The casing of a wall-hung incubator is open at top and bottom while its heaters are fitted. One panel design must then close both ends.

- Between the casing's sides there are 773.6 mm. Depth counts from the casing's front face: the inside of the front sheet is at 1.2 mm, its corners have a 1.2 mm inside radius, and the room wall is at 230 mm.
- Tapping screws of 4.2 mm come through the sides at depths of 50 and 180 mm, 13 mm from the casing's end edge.
- At the top, sponge insulation, 704 x 177 mm, reaches to 2.8 mm below that edge.
- At the bottom, the heaters' 230 V terminals stay 14 mm above the edge. A steel rack weighing 42 N loaded is welded underneath, its feet 609 mm apart.
- The panel must come off for repairs.
- The casing is earthed, and coated like the panel.
- The panel meets moist gas and daily wiping with mild disinfectant.
- Two go into each cabinet, 200 a year.

A flat sheet gives the side screws nothing to bite, so each end of this panel is folded up into a 22 mm flange that lies inside the casing's side. Four 3.3 mm pilot holes take the 4.2 mm screws. They sit 13 mm from the fold and 9 mm from the free edge, clear of the bend.

The panel measures 772.6 mm over its flanges, 1 mm less than the distance between the sides. A panel of the full 773.6 mm has no play, and with powder coat on both flanges it jams. The smaller width leaves 0.5 mm a side for coat and bending tolerance.

The sheet runs from 2.5 to 229.5 mm of depth. In front it stays just behind the casing's corner radius, which ends at 2.4 mm; behind it stops 0.5 mm short of the wall. The panel is bedded in silicone, which fills the 1.3 mm left in front, the 0.5 mm behind and the 0.5 mm at each side, and keeps moist gas and wiping liquid from the heaters. The silicone is cut when the panel comes off.

It is 1.21 mm stainless 304, laser-cut, bent twice and powder-coated white. That is thin for a 773 mm span: even with its ends held, the sheet would sag about 3 mm under its own 17 N. At the top it comes to rest on the sponge, 1.6 mm below. At the bottom the welded rack braces it between its feet.

A heater wire that comes loose could make the panel live, and plain screws give it no sure earth: they cut into its metal, but their heads sit on the casing's coat. Two screws of each panel therefore have stainless washers with outer teeth under their heads, which cut through to the casing's metal. These washers must go back on after every repair.

The model, in build123d:

```python
"""Case lid."""

from build123d import *

LINER_T = 1.21
TAPPING_PILOT = 3.3
CASE_W = 776
CASE_D = 230
LID_PLAY = 0.5  # at each side, for coat and bending tolerance
CUT = Mode.SUBTRACT
HANDS = (1, -1)


def beside(points, distance):
    """A polyline moved to its left."""
    points = [Vector(p) for p in points]
    lefts = [Vector(0, 0, 1).cross(b - a).normalized() for a, b in zip(points, points[1:])]
    return [p + (m + n) * distance / (1 + m.dot(n)) for p, m, n in zip(points, lefts[:1] + lefts, lefts + lefts[-1:])]


LID_HOLES = [Pos(s * CASE_W / 2, y, 13) * Rot(0, s * 90, 0) for s in HANDS for y in (50, 180)]


def round_corner(sketch, point, radius):
    fillet(sketch.vertices().sort_by_distance(Vector(point))[0], radius)


def folded(plane, points, length, t, radii=None):
    """A folded sheet that lies left of the points; inside radii are one thickness unless given."""
    near, far = beside(points, 0), beside(points, t)
    with BuildPart() as sheet:
        with BuildSketch(plane) as section:
            Polygon(*near, *far[::-1], align=None)
            for i, r in enumerate(radii or [t] * (len(points) - 2), 1):
                turns_left = (near[i] - near[i - 1]).cross(near[i + 1] - near[i]).Z > 0
                round_corner(section, far[i] if turns_left else near[i], r)
                round_corner(section, near[i] if turns_left else far[i], r + t)
        extrude(amount=length)
    return sheet.part


def pierce(where, d, reach=7):
    with Locations(*where):
        Cylinder(d / 2, 2 * reach, mode=CUT)


x = CASE_W / 2 - LINER_T - LID_PLAY
with BuildPart() as lid:
    add(folded(Plane.XZ.offset(0.5 - CASE_D), [(-x, 22), (-x, 0), (x, 0), (x, 22)], CASE_D - 3, LINER_T))
    pierce(LID_HOLES, TAPPING_PILOT)  # two of the screws earth the lid, by toothed washers

result = lid.part
```
